Two people carry a 62 kg tracked robot by a rail along each side, and each rail stands off the hull on two of these posts. The hull's outer face and the rail's inner face are parallel and 80 mm apart. The hull wall is 8 mm thick and the rail 12 mm, and both have a hole for an M8 screw on the post's axis. The post crosses the inside of the rubber track's loop, where the drive lugs pass 11 mm above that axis. Count on the whole weight hanging on two posts for a moment, 304 N each, at the middle of the rail. It gets wet and muddy. The yearly need is 120.

This is a short cantilever with a moving track just above it. Round bar of 16 mm leaves 3 mm under the lugs.

The load acts 86 mm from the hull, at the rail's middle. At the threaded root the bending stress is 304 × 86 / 377 = 69 MPa, well below the 276 MPa yield of 6061-T6, so steel would only add weight.

Bright bar already has the right diameter. The lathe only faces it to 80 mm, chamfers the ends by 0.5 mm and taps them. Each end has an M8 thread 16 mm deep, enough for the 12 or 13 mm of screw that comes through hull or rail. Both ends are alike, so the post cannot be fitted the wrong way round. It is painted against the wet.

CAD program (FreeCAD, mm):

```python
"""Rail post."""

import FreeCAD as App
import Part
from FreeCAD import Vector

PITCH = {2: 0.4, 2.5: 0.45, 3: 0.5, 4: 0.7, 5: 0.8, 6: 1, 8: 1.25, 12: 1.5, 15: 1, 16: 1, 22: 1}
LEAD_IN = 0.5
hull_half = 118
rail_t = 12
rail_x = 210
bar_d = 16


def tap(solid, point, direction, size, depth):
    """A blind thread, with its core hole two pitches deeper."""
    core, end = size - PITCH[size], depth + 2 * PITCH[size]
    solid = solid.cut(Part.makeCylinder(size / 2, depth, point, direction))
    return solid.cut(Part.makeCylinder(core / 2, end, point, direction))


def bar(d, length):
    solid = Part.makeCylinder(d / 2, length)
    rims = [e for e in solid.Edges if isinstance(e.Curve, Part.Circle)]
    return solid.makeChamfer(LEAD_IN, rims)


length = rail_x - rail_t - hull_half
size = 8
depth = 16

p = bar(bar_d, length)
p = tap(p, Vector(0, 0, 0), Vector(0, 0, 1), size, depth)
p = tap(p, Vector(0, 0, length), Vector(0, 0, -1), size, depth)

result = p
Part.show(result)
```
